An office chair's back is locked by shooting a round bar sideways into a hole. Seen from the front, measure from the centreline, right positive.

The bar slides in two fixed steel walls, 3 mm thick, outer faces at ±33 mm, with 10.2 mm holes. The back's swinging cheek is 3 mm thick, its inner face at +34.5 mm, with 10.3 mm holes. Free, the bar must clear the cheek; locked, it has moved +7 mm and must pass right through. The worst push on the back puts 4.1 kN on it at the cheek.

A spring acts on a 4 mm spring pin through the bar, at −12 mm when free; the same pin runs in a guide slot. The sitter works a paddle at the left, held by a 3 mm spring pin at −205 mm. The paddle's blind bore reaches 10.5 mm beyond that pin. Both pins point the same way. 20,000 a year, indoors.

The cheek loads the bar just outside its bearing wall, 4.5 mm from middle to middle. That makes 4,100 × 4.5 = 18.5 N m, or about 190 MPa in a 10 mm bar. Bar of 42CrMo4, bought already tempered, takes that with a wide margin and needs no heat treatment afterwards. It is cut, chamfered, cross drilled and zinc plated, and keeps one diameter from end to end.

Free, the tip is level with the wall's outer face at +33 mm, 1.5 mm short of the cheek. Locked, it reaches +40 mm, 2.5 mm beyond the cheek, so the 0.8 mm chamfer that helps it find the hole carries no load.

The left end is at −215 mm, 10 mm past the paddle's pin and just short of the bore's bottom; the bar is 248 mm long. The 4 mm and 3 mm holes are parallel. The larger one lies between the walls, away from the highest bending.

CAD program (FreeCAD, mm):

```python
"""Lock bolt, drawn free, along z: z = 0 is the chair's centreline and +z is right, seen from the front. Pulled out, its paddle drops and keeps it free. With the paddle lifted, its spring shoots it into the next hole of the back's cheek."""

import FreeCAD as App
import Part
from FreeCAD import Vector

HOUSING_W = 66
ROD_D = 10
ROD_END = -215
ROD_CHAMFER = 0.8
ROD_TIP = HOUSING_W / 2
PADDLE_X = -205
CROSS_PIN = 3
GUIDE_X = -12
GUIDE_PIN = 4

rod = Part.makeCylinder(ROD_D / 2, ROD_TIP - ROD_END, Vector(0, 0, ROD_END))
rims = [e for e in rod.Edges if isinstance(e.Curve, Part.Circle)]
bolt = rod.makeChamfer(ROD_CHAMFER, rims)
for z, d in ((GUIDE_X, GUIDE_PIN), (PADDLE_X, CROSS_PIN)):
    for side in (1, -1):
        pin = Part.makeCylinder(d / 2, ROD_D, Vector(0, 0, z), Vector(side, 0, 0))
        bolt = bolt.cut(pin)

result = bolt
Part.show(result)
```
